This is the body of a 48 N m servo motor, 120 N m at peak, for a robot arm. It joins the front flange to the rear end shield and holds the stator. Lengths are from the motor's mounting face.
- Flange: 180 mm square, inner face at 20, with a spigot Ø167.88 × 8. Its four M12 screws, on a Ø200 circle with Ø18 heads, are driven from behind, past the frame.
- End shield: face at 218, spigot Ø159.88 × 8.
- Four M6 tie bolts run from shield to flange, 48 and 81 mm off the two centre lines.
- Stator: core Ø168.18 from 30 to 160, end turns Ø154. The core's slot for a Ø6 × 14 pin is at 143, 24 mm off the middle of the power socket's flat. It must neither turn nor creep, with the frame at up to 100 °C.
- Power socket: M20 × 1.5 in one flat, at 192.
- 450 a year.

The section is the same all along, so I extrude it in 6063-T6, saw it to 198 mm, and face and bore it. The extrusion die gives the four corner flutes that let the M12 screws and their key pass, and the tie-bolt holes, left at Ø7.5 as extruded.

The stator goes in from the front. That bore is Ø168, so the core shrinks in with 0.18 mm. The stretch of 0.18/168 puts 75 MPa into the wall on average. But the pull is the same all round, and the thick corners hardly stretch: the ring pulls like an even wall of 9 mm. With a rigid core that makes 75 × 9/6 = 110 MPa at the flats, where the wall is 6 mm, and 75 × 9/4 = 170 MPa at the flutes, where it is 4 mm. 6063-T6 yields at 170 MPa. The core gives a little, so the wall holds, but the flutes have not much to spare. Aluminium grows faster than steel, and the grip lasts to about 110 °C.

At 160 mm the bore steps down to Ø160. That shoulder stops the core, and still passes the end turns and takes the shield's spigot. A reamed Ø6 hole takes a pin that locks the core. It sits 24 mm off the middle of a flat, where the wall is 9.5 mm.

CAD program (FreeCAD, mm):

```python
"""Motor frame 180L."""

import math
import FreeCAD as App
import Part
from FreeCAD import Vector

STOCK = 3
LEAD_IN = 0.8
X = Vector(1, 0, 0)
Z = Vector(0, 0, 1)

side, length = 180, 240
pcd = 200
head = 18  # ISO 4762
flange, shield = 20, 22
tie, ties = 6, (81, 48)
stator = 168
winding = (-9, 3, 11)
pin = 24
SPIGOT_H = 8
STATOR_STEP = 8
BRAKE_H = 36
STATOR_PIN = (6, 14)  # it clocks the stator, and locks it against its shoulder

SCALLOP, SCALLOP_LENGTH = 26, 56  # at the rear, beside each flute
TIE_PLAY = 1.5  # round a tie bolt in the frame, whose holes are left as extruded

# Radius of a corner's flute, and how far its walls lie from the axes.
radius = head / 2 + 3
inner = pcd / 2 * math.sqrt(0.5) - radius

end = length - shield
rear = end - SPIGOT_H
plug_z = rear - BRAKE_H / 2
winding_end = rear - BRAKE_H - winding[1]
shoulder = winding_end - winding[2]


def pinwheel(x, y, z):
    return [Vector(x, y, z), Vector(-y, x, z), Vector(-x, -y, z), Vector(y, -x, z)]


def frame_outline():
    """A square with a flute in each corner, down which the flange's screws are driven."""
    half, r = side / 2, 5
    c = math.sqrt(0.5)
    middle = inner + radius
    p = [
        Vector(half, inner - r, flange),
        Vector(half - r, inner, flange),
        Vector(middle, inner, flange),
        Vector(inner, middle, flange),
        Vector(inner, half - r, flange),
        Vector(inner - r, half, flange),
        Vector(r - inner, half, flange),
    ]
    quarter = [
        Part.Arc(p[0], Vector(half - r + r * c, inner - r + r * c, flange), p[1]).toShape(),
        Part.LineSegment(p[1], p[2]).toShape(),
        Part.Arc(p[2], Vector(middle - radius * c, middle - radius * c, flange), p[3]).toShape(),
        Part.LineSegment(p[3], p[4]).toShape(),
        Part.Arc(p[4], Vector(inner - r + r * c, half - r + r * c, flange), p[5]).toShape(),
        Part.LineSegment(p[5], p[6]).toShape(),
    ]
    return Part.Wire([e.rotated(Vector(0, 0, 0), Z, 90 * k) for k in range(4) for e in quarter])


def frame_bore():
    """The stator goes in from the wider end, and stops on a shoulder."""
    wide, narrow = stator / 2, (stator - STATOR_STEP) / 2
    profile = [
        (0, flange),
        (wide + LEAD_IN, flange),
        (wide, flange + LEAD_IN),
        (wide, shoulder),
        (narrow + LEAD_IN, shoulder),
        (narrow, shoulder + LEAD_IN),
        (narrow, end - LEAD_IN),
        (narrow + LEAD_IN, end),
        (0, end),
        (0, flange),
    ]
    face = Part.Face(Part.makePolygon([Vector(r, 0, z) for r, z in profile]))
    return face.revolve(Vector(0, 0, 0), Z, 360)


def side_hole(y, z, d, depth):
    """A hole through the wall at +X, into the bore."""
    return Part.makeCylinder(d / 2, depth + STOCK, Vector(side / 2 - depth, y, z), X)


frame = Part.Face(frame_outline()).extrude(Vector(0, 0, end - flange))
frame = frame.cut(frame_bore())

cuts = [Part.makeCylinder((tie + TIE_PLAY) / 2, length, p) for p in pinwheel(ties[1], ties[0], 0)]
cuts += [
    Part.makeCylinder(SCALLOP / 2, SCALLOP_LENGTH - shield + STOCK, p)
    for p in pinwheel(4 - inner, side / 2 + 1, length - SCALLOP_LENGTH)
]
cuts.append(side_hole(0, plug_z, 20, 16))
cuts.append(side_hole(pin, winding_end - 28, *STATOR_PIN))
for cut in cuts:
    frame = frame.cut(cut)

result = frame
Part.show(result)
```
